This leg stands at the front right and rear left of a small dollhouse chair, seen from the front; the other two corners need mirrored drilling. That makes 40,000 a year of this hand.

Take the point where the leg's axis meets the floor as datum. The axis leans 7° inward both sideways and fore and aft. The seat's underside is 31.5 mm up, and has a blind 2.8 mm socket along the axis that takes 3.2 mm of the leg.

Two horizontal 2 mm dowels with 0.25 mm chamfers tie it to its neighbours. One runs fore and aft, 14.8 mm up; the other runs sideways, 11.5 mm up. Both end at the leg's axis, to within 0.1 mm, and their ends must stop firmly, because they set the spacing of the legs.

The seat puts 2.5 N on the leg, with the foot's centre 3.85 mm outside the socket each way. It should look like a traditional kitchen chair's leg, painted white, for indoor use.

I turn the leg from 6.35 mm maple dowel and drill it afterwards in a vee jig. Both hands then share one turning, and only the drilling differs.

The tenon is 2.75 mm across, for 0.05 mm of play. It sees at most 2.5 × 3.85 × √2 = 14 N mm, or 7 MPa, far below maple's 100 or so in bending. The shoulder is 4.4 mm across. Because the leg leans nearly 10° in all, the shoulder sits low enough that only its high edge comes up to the seat.

The stretcher holes are 2.1 mm and blind, a quarter turn apart. Their 3.3 mm difference in height leaves 1.2 mm of wood between them. The dowels bottom on the drill's cone.

The body is 4.1 to 5.8 mm thick, with beads and waists for the turned look. Groove roots have a 0.3 mm radius that a lathe tool can cut. The foot's rim is rounded 2 mm, so the leaning leg stands on a curve and not on a sharp edge.

CAD program (CadQuery, mm):

```python
"""Right hand leg, drawn upright: z runs up its axis from the foot's centre, which is 0.18 mm above the floor once the leg leans in place."""

from math import cos, radians, sin, tan
import cadquery as cq

PLAY = 0.05  # glue gap on the diameter of every turned tenon
LEAD_IN = 0.25  # chamfer on every end that enters a socket
DRILL_POINT = 118  # at the floor of every socket
SEATED = (LEAD_IN + PLAY / 2) / tan(radians(DRILL_POINT / 2))  # a chamfered tip bottoms so far into the drill's cone
SEAT_SOCKET = 2.8  # takes the leg's tenon
GROOVE_R = 0.3  # root of the grooves between beads
GROOVE = True  # marks a hollow that has this root
SEAT_T = 5.5
FOOT_X = 19.4
FOOT_Y = 17.7
SPLAY = 7  # sideways, and fore and aft
FOOT_D = 5.8
FOOT_R = 2
LEG_LENGTH = 35  # with its tenon
LEG = [(FOOT_R, FOOT_D), (4, 4.7, GROOVE), (5.9, 5.7), (9.7, 4.8), (13.6, 5.6), (15.4, 4.8, GROOVE), (17.3, 5.6), (21.1, 4.8),
       (24.4, 5.4), (26.9, 4.1, GROOVE), (29.7, 5), (31.4, 4.4)]
STRETCHER_SOCKET = 2.1  # takes the dowel's scatter and the glue
SIDE_Z = 14.8
CROSS_Z = 11.5
SIDE_LENGTH = 32  # with the ends in the legs
CROSS_LENGTH = 36  # with the ends in the legs
Z = cq.Vector(0, 0, 1)


def leg_place(sx, sy):
    """The leg stands on the rounded rim of its foot; its x axis points outward."""
    axis = cq.Vector(-sx * tan(radians(SPLAY)), -sy * tan(radians(SPLAY)), 1).normalized()
    tilt = axis.getAngle(Z)
    lift = (FOOT_D / 2 - FOOT_R) * sin(tilt) + FOOT_R * (1 - cos(tilt))
    return cq.Plane((sx * FOOT_X, sy * FOOT_Y, lift), (sx * cos(radians(SPLAY)), 0, sin(radians(SPLAY))), axis).location


def side_place(sx):
    return cq.Location((sx * (FOOT_X - SIDE_Z * tan(radians(SPLAY))), 0, SIDE_Z), (1, 0, 0), 90)


def cross_place(sy):
    return cq.Location((0, sy * (FOOT_Y - CROSS_Z * tan(radians(SPLAY))), CROSS_Z), (0, 1, 0), 90)


def socket(piece, stick, end, d):
    """A piece's socket for a stick, with its floor at `end` along the stick: that floor, with z toward the mouth, and the diameter."""
    return piece.inverse * stick * cq.Location((0, 0, end), (1, 0, 0), 180 if end > 0 else 0), d


def leg_sockets(sx):
    """Of the front leg on that side; the rear leg across from it is the same piece. Stretchers bottom in them, and so space the legs."""
    return [socket(leg_place(sx, -1), side_place(sx), SIDE_LENGTH / 2 - SEATED, STRETCHER_SOCKET),
            socket(leg_place(sx, -1), cross_place(-1), sx * (CROSS_LENGTH / 2 - SEATED), STRETCHER_SOCKET)]


def waves(outline, rows):
    """Continue an outline up through crests and hollows (height, width), from each to the next by two tangent arcs."""
    for pair in zip(rows, rows[1:]):
        low, high = sorted(pair, key=lambda row: row[1])
        a, b = cq.Vector(low[1] / 2, low[0]), cq.Vector(high[1] / 2, high[0])
        both_radii = (b - a).Length ** 2 / (2 * (b.x - a.x))
        turn = a + (b - a) * (GROOVE_R / both_radii if len(low) > 2 else 0.5)
        z, d = pair[1][:2]
        outline = (
            outline
            .tangentArcPoint((turn.x, turn.y), relative=False)
            .tangentArcPoint((d / 2, z), relative=False)
        )
    return outline


def drill(d):
    """Its point is below the origin, its full diameter above."""
    return (
        cq.Workplane("XZ")
        .polyline([(0, -d / 2 / tan(radians(DRILL_POINT / 2))), (d / 2, 0), (d / 2, SEAT_T), (0, SEAT_T)])
        .close()
        .revolve(360, (0, 0, 0), (0, 1, 0))
    )


foot = (
    cq.Workplane("XZ")
    .lineTo(FOOT_D / 2 - FOOT_R, 0)
    .tangentArcPoint((FOOT_D / 2, FOOT_R), relative=False)
)
tenon_r = (SEAT_SOCKET - PLAY) / 2
blank = (
    waves(foot, LEG)
    .lineTo(tenon_r, LEG[-1][0])  # square shoulder
    .lineTo(tenon_r, LEG_LENGTH - LEAD_IN)
    .lineTo(tenon_r - LEAD_IN, LEG_LENGTH)
    .lineTo(0, LEG_LENGTH)
    .close()
    .revolve(360, (0, 0, 0), (0, 1, 0))
)
sockets = leg_sockets(1)

result = blank
for floor, d in sockets:  # blind
    result = result.cut(cq.Workplane(obj=drill(d).val().moved(floor)))
```
